- The soft seat of the relief valve in an air regulator's diaphragm. Normally it is shut on a pin; when outlet pressure is too high it lifts off and lets air out upward.
- Sits in a brass button's pocket, open downward: 5 mm diameter, 1.2 deep, with a 1.5 mm hole in the middle of its roof.
- Pin: 3 mm diameter with a ball end, on the same axis. Fully home, the ball touches the edge of the 1.5 mm hole.
- Closing force up to 30 N; lift up to 1 mm.
- Must not fall out when air rushes through.
- Air with oil mist and water, 0 to 50 °C. One in each of 50,000 regulators a year.

Oil mist points to nitrile rubber. A loose ring this small could blow out of its pocket, so it is moulded and bonded directly in the brass button, which also saves handling it.

It fills the pocket's full 5 mm diameter and 1.2 mm depth. The free choice is the face toward the pin. I make it a cone, 3 mm wide at the mouth, like the pin, and 1.5 mm at the roof, like the hole. The cone guides the ball in.

Between those two circles the ball bulges beyond the straight cone by 1.5 − √(1.5² − 0.71²) = 0.18 mm. The rubber is squeezed by that much and no more, since the ball then meets the brass edge. The seal is tight, yet the spring's force cannot crush it over time.

The model, in CadQuery:

```python
"""Relief seal, way up as fitted: the pocket's roof is at Z = -0.1, its mouth at Z = -1.3."""

import cadquery as cq

LEDGE = 16
GUIDE_TOP = 12.7
RELIEF_D = 1.5
RELIEF_SEAL_D = 5
RELIEF_SEAL_T = 1.2
STROKE = 2
PIN_D = 3

BUTTON_Z = GUIDE_TOP + STROKE - LEDGE
RELIEF_SEAT = BUTTON_Z + RELIEF_SEAL_T

# Vulcanised into the button; the pin's tip squeezes it until it meets the brass
seal = (
    cq.Workplane("XZ")
    .polyline([
        (PIN_D / 2, BUTTON_Z),
        (RELIEF_SEAL_D / 2, BUTTON_Z),
        (RELIEF_SEAL_D / 2, RELIEF_SEAT),
        (RELIEF_D / 2, RELIEF_SEAT),
    ])
    .close()
    .revolve(360, (0, 0, 0), (0, 1, 0))
)

result = seal
```
